- Joins one finger to the palm plate and carries its knuckle hinge and drive. Datum: the hinge axis; up is toward the fingertip.
- Hinge: a 3 × 22 mm m6 dowel, fixed here. The finger's hub is 18.4 mm wide over its bushes.
- Drive: rear pin 2.48 mm, 41 mm below and 1 mm behind the hinge, in a fork 3.2 mm wide. The 15 mm case reaches 26.6 mm up from that pin and leans 11 to 16 degrees toward the palm. A bead near its rear is 16 mm across, and the block is slid on over it.
- Palm plate: 12 mm behind the hinge, with M2.5 screws 24 and 42.5 mm below it.
- Identical neighbours: 23.3 mm away at hinge height, 20.9 mm away 19.5 mm lower.
- A flat circuit 3 mm wide runs up the back, under a strap with two M1.6 screws, 8.4 mm apart, 8.5 mm below the hinge.
- Angle sensor: 3 × 3 × 1.1 mm, glued to a face 6 mm behind the hinge, its middle 1.5 mm below it. It faces the hub, 4.5 mm in radius, across a gap of 0.4 mm.
- Knuckle spring: one leg leans on the top rear corner between the walls, on the little finger's side, 7.2 mm behind the hinge and 0.3 mm above it.
- Thumb's side (+x): an M2 screw for the back shell's flap, 3 mm behind and 5 mm above the hinge, used on the index finger only.
- Front: a glued cover, 9 × 5.2 mm, and two M1.6 × 2.5 mm screws that hold no other part, 8.3 mm toward the thumb's side, 12.2 and 15.6 mm below the hinge.
- Load: 330 N upward at the drive pin, 240 N downward at the hinge.
- 600 a year.

Hinge and drive pin pull against each other, so both belong in one stiff piece. It is milled from 7075.

Two walls, 2 mm thick and 18.6 mm apart, hold the dowel and leave 0.1 mm beside each bush. The dowel's bore is reamed to 2.99 mm, a light press that such thin walls can take. At hinge height the block is 22.6 mm wide. Below, it tapers to 20.4 mm, because the neighbours converge there. This thins the walls to 1 mm at the floor.

A flat spine, 12 mm wide, runs down the palm plate to a 3 mm rib for the drive's fork. Beside the pin hole the rib has at least 7.5 mm² of metal, which takes a pull of 330 N at 44 MPa or less. The pull also bends the rib near the spine, 6 mm behind the pin, where it is 6.8 mm high: 330 × 6 / (3 × 6.8² / 6) gives 86 MPa, about a sixth of the yield strength of 7075-T6.

The drive's case passes up through the floor between the walls, in a hole 16.4 mm wide and long enough for its lean. A groove 3.4 mm wide and 2 mm deep takes the circuit under its strap. Larger pockets have 3.3 mm corners for a stout cutter.

CAD program (FreeCAD, mm):

```python
"""Knuckle block."""

import math
import FreeCAD as App
import Part
from FreeCAD import Vector

DOWEL_PRESS = 0.01
LEAD_IN = 0.3
ROOT_R = 1.7  # inside corners left by the small cutter
BIG_ROOT_R = 3.3  # and by the large one
PITCH = {1.6: 0.35, 2: 0.4, 2.5: 0.45, 3: 0.5, 4: 0.7, 5: 0.8}
EYE_WIDTH = 3
LEVER_PIN, HINGE_PIN = 2.5, 3
DOWEL_SEAT = HINGE_PIN - DOWEL_PRESS
SENSOR = (3, 3, 1.1)
SENSOR_GAP = 0.4
PIVOT_SCREW = 2
FINGER_LUG = 4.5  # radius of the hub of the finger's link
SIDE_THREAD = 3.1
GROOVE = 3.4
SPINE_GROOVE = 2
SPINE_GROOVE_END = -15
STRAP_Z = -8.5
STRAP_HOLES = 8.4
STRAP_THREAD = 3.9
GUARD_SCREW = 1.6
BLOCK_OUTER, BLOCK_FOOT, BLOCK_INNER, BLOCK_TAPER_Z = 11.3, 10.2, 9.3, -3
BLOCK_FRONT, BLOCK_WALL_FRONT, BLOCK_CORNER, BLOCK_FLOOR, BLOCK_BOTTOM, BLOCK_WINDOW = -15.5, -13, 6, -17.3, -19.5, (8.2, -13.9)
SPINE_FRONT, SPINE_BACK, SPINE_HALF, SPINE_END, SPINE_TOP = 8.6, 12, 6, -46, 0.3
POST_X, POST_BACK, POST_TOP, POST_SCREWS = 6.8, -11.2, -11, ((8.3, -12.2), (8.3, -15.6))
KNUCKLE_ANCHOR, BLOCK_SCREWS, BLOCK_SCREW, DIGIT_THREAD = (1, -41), (-24, -42.5), 2.5, 3.8
SIDE_SCREW = (3, 5)


def on_circle(u, v, radius, angle):
    return Vector(u + radius * math.cos(angle), v + radius * math.sin(angle), 0)


def belt(*rounds):
    """The outline that runs anticlockwise round circles (u, v, radius); a negative radius is an inside corner."""
    following = rounds[1:] + rounds[:1]
    spans = []
    for (u0, v0, r0), (u1, v1, r1) in zip(rounds, following):
        out = math.atan2(v1 - v0, u1 - u0) - math.acos((r0 - r1) / math.hypot(u1 - u0, v1 - v0))
        spans.append((on_circle(u0, v0, r0, out), on_circle(u1, v1, r1, out), out))
    edges = []
    for (a, b, out), (c, _, next_out), (u, v, r) in zip(spans, spans[1:] + spans[:1], following):
        edges.append(Part.LineSegment(a, b).toShape())
        if (c - b).Length > 1e-6:
            turn = (next_out - out) % (2 * math.pi)
            if r < 0:
                turn -= 2 * math.pi
            edges.append(Part.Arc(b, on_circle(u, v, r, out + turn / 2), c).toShape())
    return Part.Face(Part.Wire(edges))


def window(u0, u1, v0, v1, radius=0):
    """A rectangle between its edges, with round corners."""
    (u0, u1), (v0, v1) = sorted((u0, u1)), sorted((v0, v1))
    if not radius:
        return Part.Face(Part.makePolygon([Vector(u0, v0, 0), Vector(u1, v0, 0), Vector(u1, v1, 0), Vector(u0, v1, 0), Vector(u0, v0, 0)]))
    return belt((u0 + radius, v0 + radius, radius), (u1 - radius, v0 + radius, radius), (u1 - radius, v1 - radius, radius), (u0 + radius, v1 - radius, radius))


def along_x(sketch, start, end):
    """Extrudes a sketch in (y, z)."""
    solid = sketch.extrude(Vector(0, 0, end - start))
    solid.Placement = App.Placement(Vector(start, 0, 0), App.Rotation(Vector(1, 1, 1), 120))
    return solid


def along_y(sketch, start, end):
    """Extrudes a sketch in (x, z)."""
    solid = sketch.extrude(Vector(0, 0, end - start))
    solid.Placement = App.Placement(Vector(0, end, 0), App.Rotation(Vector(1, 0, 0), 90))
    return solid


def along_z(sketch, start, end):
    solid = sketch.extrude(Vector(0, 0, end - start))
    solid.Placement = App.Placement(Vector(0, 0, start), App.Rotation())
    return solid


def bore(at, way, d, depth, mouth=0.0, point=False):
    """A hole from a point, with a countersink of diameter mouth and, if it is blind, the drill's point."""
    at, way = Vector(*at), Vector(*way)
    hole = Part.makeCylinder(d / 2, depth, at, way)
    if mouth:
        hole = hole.fuse(Part.makeCone(mouth / 2 + 0.01, d / 2, (mouth - d) / 2 + 0.01, at - way * 0.01, way))
    if point:
        hole = hole.fuse(Part.makeCone(d / 2, 0, 0.18 * d, at + way * depth, way))
    return hole


def core_size(thread):
    return round(thread - PITCH[thread], 2)


def drill_depth(thread, depth):
    return depth + 2 * PITCH[thread]


def tapped(at, way, thread, depth, blind=True):
    hole = bore(at, way, thread, depth)
    if blind:
        hole = hole.fuse(bore(at, way, core_size(thread), drill_depth(thread, depth), point=True))
    return hole


def hinge_bore(y, z, half, d):
    """A reamed hole across the block, with a lead-in at each end."""
    right, left = [bore((side * half, y, z), (-side, 0, 0), d, half, d + 2 * LEAD_IN) for side in (1, -1)]
    return right.fuse(left)


def sensor_root(radius):
    """From a hinge to the face that its sensor is glued to."""
    return radius + SENSOR_GAP + SENSOR[2]


def block_room(front, start, end):
    """The room between the block's walls, round the rib that carries the sensor; on the +x side it ends at front."""
    rib = SENSOR[0] / 2
    left = along_z(window(-BLOCK_INNER, -rib, -25, SPINE_FRONT, BIG_ROOT_R), start, end)
    right = along_z(window(rib, BLOCK_INNER, front, SPINE_FRONT, BIG_ROOT_R), start, end)
    middle = along_z(window(-POST_X, POST_X, -25, sensor_root(FINGER_LUG)), start, end)
    return middle.multiFuse([left, right]).removeSplitter()


(ay, az), (sy, sz), (hole_half, hole_front) = KNUCKLE_ANCHOR, SIDE_SCREW, BLOCK_WINDOW
under = BLOCK_BOTTOM - BIG_ROOT_R

block = along_x(belt((SPINE_BACK, SPINE_END, 0), (SPINE_BACK - 2, -6, 2), (sy, sz, 2.6), (BLOCK_WALL_FRONT + 3, -4.5, 2), (BLOCK_WALL_FRONT, POST_TOP, 0), (BLOCK_WALL_FRONT, BLOCK_FLOOR, 0), (BLOCK_FRONT, BLOCK_FLOOR, 0), (BLOCK_FRONT, BLOCK_BOTTOM, 0),
                     (SPINE_FRONT - BIG_ROOT_R, under, -BIG_ROOT_R), (SPINE_FRONT - BIG_ROOT_R, az + 4.6, -BIG_ROOT_R), (ay, az, 2.5), (5, SPINE_END + 1, 1)), -BLOCK_OUTER, BLOCK_OUTER)
front = [(SPINE_HALF, SPINE_END - 1, 0), (SPINE_HALF + BIG_ROOT_R, under, -BIG_ROOT_R), (BLOCK_FOOT - 0.5, BLOCK_BOTTOM + 0.5, 0.5), (BLOCK_OUTER, BLOCK_TAPER_Z, 0), (BLOCK_OUTER, 10, 0)]
block = block.common(along_y(belt(*front, *[(-x, z, r) for x, z, r in reversed(front)]), -20, 20))
block = block.common(along_z(belt((BLOCK_CORNER - BLOCK_OUTER - 0.2, BLOCK_FRONT + BLOCK_CORNER, BLOCK_CORNER), (BLOCK_OUTER + 0.2 - BLOCK_CORNER, BLOCK_FRONT + BLOCK_CORNER, BLOCK_CORNER), (BLOCK_OUTER + 0.2, 20, 0), (-BLOCK_OUTER - 0.2, 20, 0)), SPINE_END, 10))
block = block.cut(along_y(window(-12, 12, az + 5.6, BLOCK_BOTTOM), -20, SPINE_FRONT))
for s in (1, -1):
    block = block.cut(along_y(window(s * EYE_WIDTH / 2, s * 12, SPINE_END - 1, BLOCK_BOTTOM), -20, SPINE_FRONT))
block = block.cut(along_z(window(-BLOCK_INNER, BLOCK_INNER, -25, 25), SPINE_TOP, 10))
block = block.cut(block_room(-25, POST_TOP, SPINE_TOP))
block = block.cut(block_room(POST_BACK, BLOCK_FLOOR, POST_TOP))
hole = belt((0, hole_front + hole_half, hole_half), (hole_half - BIG_ROOT_R, SPINE_FRONT - BIG_ROOT_R, BIG_ROOT_R), (BIG_ROOT_R - hole_half, SPINE_FRONT - BIG_ROOT_R, BIG_ROOT_R))
block = block.cut(along_z(hole, BLOCK_BOTTOM, BLOCK_FLOOR).common(block_room(-25, BLOCK_BOTTOM, BLOCK_FLOOR)))
block = block.cut(along_y(window(-GROOVE / 2, GROOVE / 2, SPINE_GROOVE_END, 10, ROOT_R - 0.05), SPINE_BACK - SPINE_GROOVE, SPINE_BACK))
for s in (1, -1):
    block = block.cut(tapped((s * STRAP_HOLES / 2, SPINE_BACK, STRAP_Z), (0, -1, 0), GUARD_SCREW, STRAP_THREAD, blind=False))
block = block.cut(hinge_bore(0, 0, BLOCK_OUTER, DOWEL_SEAT))
block = block.cut(Part.makeCylinder(LEVER_PIN / 2, 2 * EYE_WIDTH, Vector(-EYE_WIDTH, ay, az), Vector(1, 0, 0)))
block = block.cut(tapped((BLOCK_OUTER, sy, sz), (-1, 0, 0), PIVOT_SCREW, BLOCK_OUTER - BLOCK_INNER, blind=False))
for x, z in POST_SCREWS:
    block = block.cut(tapped((x, BLOCK_WALL_FRONT, z), (0, 1, 0), GUARD_SCREW, SIDE_THREAD + 1, blind=False))
block = block.cut(tapped((0, SPINE_BACK, BLOCK_SCREWS[0]), (0, -1, 0), BLOCK_SCREW, SPINE_BACK - SPINE_FRONT, blind=False))
block = block.cut(tapped((0, SPINE_BACK, BLOCK_SCREWS[1]), (0, -1, 0), BLOCK_SCREW, DIGIT_THREAD))

result = block.removeSplitter()
Part.show(result)
```
